This is the body of a hand-cranked V8 desk display. It guides the pistons, carries the crank's front end and stands on the counter. Datum: crank axis at mid-length, y rearward.

- Eight pistons, 20.2 mm across, at y = ±13 and ±39, in two banks pointing 45 degrees down to each side. Crowns travel 27 to 46 mm from the axis.
- Crank sweeps 13.9 mm radius; open above, and built in from the rear.
- Front journal 5.8 mm, between the handle's back at y = −57.5 and an 18 mm disc's back at y = −52; end float 0.4 mm. The disc's lobe reaches 13.4 mm.
- Separate rear wall seats at y = 53.6 on two 4 mm dowels, 2 mm long, 15.9 mm either side of the axis and below it. Their distance scatters by 0.3 mm.
- Handle sweeps 27.8 mm radius; axis at most 52 mm above the counter.
- Knock: 705 N mm tilting the front journal.
- Indoors; 20 a year.

With the barrels pointing down, their mouths can be the feet. The block prints in PLA in that same position, since bores leaning 45 degrees need no support.

Bores are 21 mm, 0.4 mm clear a side, in 2 mm walls. The barrels end 47.5 mm out, so the crowns stop 1.5 mm inside. This puts the axis 42 mm up and leaves 14 mm under the handle. A 34 mm round room clears the crank by 3 mm.

The knock goes into the front wall. Its two arms are 3 mm thick, with tapered ribs inside that run into the barrels. A boss outside and a thrust pad inside lengthen the bearing to 5.1 mm. It is reamed to 6 mm, the only cut after printing.

The rear end stays open for the crank. One dowel seat is a round 4.2 mm hole, which locates the wall. The other is a slot, 4.8 mm long, which takes up the scatter and stops it turning.

The model, in build123d:

```python
"""Block. The crank axis is Y. The rear end is open, so that the crank is built from there."""

import math
from build123d import *

PITCH = 26
PAIRS = 4
BANK_ANGLE = 45  # each bank from the vertical
MAIN_HOLE = 6
GLUE_GAP = 0.2  # between two printed faces, for epoxy
END_FLOAT = 0.4  # across the front wall, given by the drive shaft's shoulders
LEAD_IN = 0.3
BORE = 21
BARREL_D = 25
BARREL_FOOT = 12.8  # a little short, so that a big end passes on its way in
BARREL_MOUTH = 47.5
RIM_CHAMFER = 0.5
BORE_LEAD_IN = 1
CRANK_ROOM_D = 34
WALL_ROOT = 1.5  # a bevel inside the front wall
OVAL_L, OVAL_W, OVAL_OUT = 25, 14, 30  # at the floor, inside the bevel
OVAL_DEPTH, OVAL_BEVEL_W, OVAL_BEVEL_DEPTH = 0.7, 0.7, 0.5
TIE_T, TIE_W = 8, 15  # fills the crease between neighbouring barrels to a narrow land
BRIDGE_T = 4
BRIDGE_DROP = 31.5
BRIDGE_HOLE_D, BRIDGE_HOLE_DROP = 10, 24
BRIDGE_SIDE_HOLE_D, BRIDGE_SIDE_HOLE_DROP, BRIDGE_SIDE_HOLE_X = 6.5, 26.5, 10.5
WALL_T = 3
WALL_OVERHANG = 17  # the front wall's outer face, beyond the first bore's axis
REAR_RELIEF = 0.6  # the rear wall stands further off, so that the front one alone locates the crank
ARM_W, ARM_TIP_W = 13, 6.5
ARM_DEPTH = 8
ARM_TAPER_OUT, ARM_SLOPE_OUT, ARM_TIP_OUT = 14, 24.5, 31
ARM_SLOPE = 42
RECESS_OUT = 16.5
RECESS_D, RECESS_DEPTH = 9, 1
DISH_D, DISH_FLOOR_D, DISH_DEPTH = 8, 7, 0.5  # a second, bevelled step in each recess
RIB_W, RIB_T, RIB_OUT, RIB_TAPER = 12.4, 3, 19, 35  # inside each arm of the front wall: it backs the recess, and runs into the barrel
RIB_LOW_T, DISC_ROOM_D = 0.5, 28  # the rib stays low where the front disc's lobe sweeps
NOSE_D, NOSE_FACE_D = 10, 9.4  # a boss behind the handle: it lengthens the front bearing and takes a push on the handle
PAD_T = 0.3  # the thrust face on the ribs, as wide as the front disc: it also stops the shaft's tilt under a knock
DOWEL_D, DOWEL_L, DOWEL_OUT, DOWEL_WELL = 4, 2, 22.5, 0.5  # they locate the rear wall on the block
DOWEL_SLIDE = 0.6  # the right dowel's seat is that much longer than wide, toward the left one: it takes up the scatter of their distance
DISC_D = 18
HANDLE_GAP = 1.5
SIN, COS = math.sin(math.radians(BANK_ANGLE)), math.cos(math.radians(BANK_ANGLE))
BORE_Y = [(k - (PAIRS - 1) / 2) * PITCH for k in range(PAIRS)]
WEB_Y = [y + PITCH / 2 for y in BORE_Y[:-1]]
WALL_OUTER = BORE_Y[-1] + WALL_OVERHANG
REAR_FACE = WALL_OUTER + REAR_RELIEF
WALLS = ((-WALL_OUTER, -1), (REAR_FACE, 1))  # each end wall's outer face, and the way that it looks
WALL_INNER = WALL_OUTER - WALL_T
REAR_SEAT = REAR_FACE - WALL_T
DOWEL_X, DOWEL_DROP = DOWEL_OUT * SIN, DOWEL_OUT * COS
DOWEL_SEAT_D, DOWEL_SEAT_L = DOWEL_D + GLUE_GAP, DOWEL_L + DOWEL_WELL
NOSE_L = HANDLE_GAP - END_FLOAT / 2
RIB_FACE = WALL_INNER - RIB_LOW_T
MAIN_L = NOSE_L + WALL_T + RIB_LOW_T + PAD_T
LEFT, RIGHT = -1, 1
ON_BED = (Align.CENTER, Align.CENTER, Align.MIN)


def bore_way(side):
    return Vector(side * SIN, 0, -COS)


def bank_plane(side):
    """Z runs out along the bores of that bank, X along the crank."""
    return Plane((0, 0, 0), x_dir=(0, 1, 0), z_dir=bore_way(side))


def arm_plane(y, way, side):
    """Z looks that way along the crank, and X runs out along that bank."""
    return Location(Plane((0, y, 0), x_dir=bore_way(side), z_dir=(0, way, 0)))


def barrel():
    """One barrel along Z, before it is bored, with an oval recess on its outer and on its valley side."""
    with BuildPart() as ovals:
        with BuildSketch(Plane.XZ):
            with Locations((0, OVAL_OUT)):
                Ellipse(OVAL_W / 2, OVAL_L / 2)
        extrude(amount=BARREL_D, both=True)
        Cylinder(BARREL_D / 2 - OVAL_DEPTH, BARREL_MOUTH, align=ON_BED, mode=Mode.SUBTRACT)
    with BuildPart() as body:
        with BuildSketch(Plane.XY.offset(BARREL_FOOT)):
            Circle(BARREL_D / 2)
        extrude(amount=BARREL_MOUTH - BARREL_FOOT)
        Cylinder(CRANK_ROOM_D / 2, 2 * BARREL_D, rotation=(0, 90, 0), mode=Mode.SUBTRACT)
        skin = body.faces().sort_by(SortBy.AREA)[-1]
        chamfer([e for e in skin.edges() if e.geom_type != GeomType.LINE], RIM_CHAMFER)
        add(ovals.part, mode=Mode.SUBTRACT)
        skin = body.faces().sort_by(SortBy.AREA)[-1]
        chamfer([e for rim in skin.inner_wires() for e in rim.edges()], OVAL_BEVEL_W, OVAL_BEVEL_DEPTH, reference=skin)
    return body.part


def bore():
    """What a bore takes away, with a lead-in at the foot and at the mouth."""
    r = BORE / 2
    with BuildPart() as room:
        with BuildSketch(Plane.XZ):
            Polygon((0, BARREL_FOOT), (r + BORE_LEAD_IN / 2, BARREL_FOOT), (r, BARREL_FOOT + 2 * BORE_LEAD_IN), (r, BARREL_MOUTH - LEAD_IN),
                    (r + LEAD_IN, BARREL_MOUTH), (0, BARREL_MOUTH), align=None)
        revolve(axis=Axis.Z)
    return room.part


def wall_arm():
    """One arm of an end wall: its outer face lies at Z = 0, and X runs out along the bank."""
    with BuildPart() as arm:
        with BuildSketch() as outline:
            with BuildLine():
                edge = Polyline((-ARM_W / 2, 0), (-ARM_W / 2, ARM_W / 2), (ARM_TAPER_OUT, ARM_W / 2))
                taper = TangentArc(edge @ 1, (ARM_TIP_OUT, ARM_TIP_W / 2), tangent=(1, 0))
                Line(taper @ 1, (ARM_TIP_OUT, 0))
                mirror(about=Plane.XZ)
            make_face()
            chamfer(outline.vertices().group_by(Axis.X)[0], RIM_CHAMFER)  # the sharp apex is broken
        extrude(amount=-ARM_DEPTH)
        split(bisect_by=Plane((ARM_SLOPE_OUT, 0, 0)).rotated((0, ARM_SLOPE, 0)), keep=Keep.BOTTOM)
        with Locations((RECESS_OUT, 0)):
            Hole(RECESS_D / 2, RECESS_DEPTH)
            with Locations(Pos(0, 0, -RECESS_DEPTH) * Rot(180, 0, 0)):
                Cone(DISH_D / 2, DISH_FLOOR_D / 2, DISH_DEPTH, align=ON_BED, mode=Mode.SUBTRACT)
    return arm.part


def wall_ribs():
    """The ribs inside the front wall's arms, with the thrust pad and a lane for the disc's lobe. Their flanks lean in, so that the wall keeps its thin edge."""
    with BuildPart() as ribs:
        for side in (LEFT, RIGHT):
            with BuildSketch(Plane(arm_plane(-WALL_INNER, 1, side))):
                with Locations((-RIB_W / 2, 0)):
                    Rectangle(RIB_OUT + RIB_W / 2, RIB_W, align=(Align.MIN, Align.CENTER))
            extrude(amount=RIB_T, taper=RIB_TAPER)
        with BuildSketch():
            pad, lane, top = PAD_T - RIB_FACE, -RIB_FACE, RIB_T - RIB_FACE
            Polygon((0, pad), (DISC_D / 2, pad), (DISC_D / 2 + PAD_T, lane), (DISC_ROOM_D / 2, lane), (DISC_ROOM_D / 2, top), (0, top), align=None)
        revolve(axis=Axis.Y, mode=Mode.SUBTRACT)
    return ribs.part


def dowel_slot():
    """What the slotted dowel seat takes away, from its mouth at Z = 0 down, with a lead-in. It is long along X."""
    with BuildPart() as slot:
        with BuildSketch():
            SlotCenterToCenter(DOWEL_SLIDE, DOWEL_SEAT_D)
        extrude(amount=-DOWEL_SEAT_L)
        with BuildSketch():
            SlotCenterToCenter(DOWEL_SLIDE, DOWEL_SEAT_D + 2 * LEAD_IN)
        extrude(amount=-LEAD_IN, taper=45)
    return slot.part


REAR = Vector(0, 1, 0)


def place(origin, x_way, z_way):
    return Location(Plane(origin, x_dir=x_way, z_dir=z_way))


one_barrel, one_bore, one_arm, ribs, slot = barrel(), bore(), wall_arm(), wall_ribs(), dowel_slot()
barrel_places = [Location(bank_plane(side)) * Pos(y, 0) for side in (LEFT, RIGHT) for y in BORE_Y]
with BuildPart() as block:
    with Locations(*barrel_places):
        add(one_barrel)
    # Ties between neighbouring barrels
    for side in (LEFT, RIGHT):
        with BuildSketch(bank_plane(side).offset(BARREL_FOOT)):
            with Locations(*[(y, 0) for y in WEB_Y]):
                Rectangle(TIE_T, TIE_W)
        extrude(amount=BARREL_MOUTH - RIM_CHAMFER - BARREL_FOOT)
    # Bridges across the valley
    with BuildSketch(*[Plane.XZ.offset(-y) for y in WEB_Y]):
        Polygon((0, 0), (-BRIDGE_DROP * SIN / COS, -BRIDGE_DROP), (BRIDGE_DROP * SIN / COS, -BRIDGE_DROP), align=None)
        with Locations((0, -BRIDGE_HOLE_DROP)):
            Circle(BRIDGE_HOLE_D / 2, mode=Mode.SUBTRACT)
        with Locations(*[(side * BRIDGE_SIDE_HOLE_X, -BRIDGE_SIDE_HOLE_DROP) for side in (LEFT, RIGHT)]):
            Circle(BRIDGE_SIDE_HOLE_D / 2, mode=Mode.SUBTRACT)
    extrude(amount=BRIDGE_T / 2, both=True)
    # The front wall, and the seats for the rear one
    with Locations(*[arm_plane(y, way, side) for y, way in WALLS for side in (LEFT, RIGHT)]):
        add(one_arm)
    split(bisect_by=Plane.XZ.offset(-REAR_SEAT), keep=Keep.TOP)
    # A round hole locates the rear wall, and a slot keeps it from turning
    with Locations(place((LEFT * DOWEL_X, REAR_SEAT, -DOWEL_DROP), (1, 0, 0), REAR)):
        CounterSinkHole(DOWEL_SEAT_D / 2, DOWEL_SEAT_D / 2 + LEAD_IN, DOWEL_SEAT_L, counter_sink_angle=90)
    with Locations(place((RIGHT * DOWEL_X, REAR_SEAT, -DOWEL_DROP), (1, 0, 0), REAR)):
        add(slot, mode=Mode.SUBTRACT)
    # Room for the crank, ribs and bores
    with BuildSketch() as room:
        with Locations((0, -WALL_INNER)):
            Rectangle(CRANK_ROOM_D / 2, WALL_INNER + REAR_FACE, align=Align.MIN)
        chamfer(room.vertices().group_by(Axis.X)[-1].sort_by(Axis.Y)[0], WALL_ROOT)
    revolve(axis=Axis.Y, mode=Mode.SUBTRACT)
    add(ribs)
    with Locations(*barrel_places):
        add(one_bore, mode=Mode.SUBTRACT)
    # Front bearing, through nose, wall and ribs
    with Locations(Plane.XZ.offset(WALL_OUTER)):
        Cone(NOSE_D / 2, NOSE_FACE_D / 2, NOSE_L, align=ON_BED)
    with Locations(Plane.XZ.offset(WALL_OUTER + NOSE_L)):
        CounterSinkHole(MAIN_HOLE / 2, MAIN_HOLE / 2 + LEAD_IN, MAIN_L, counter_sink_angle=90)

result = block.part
```
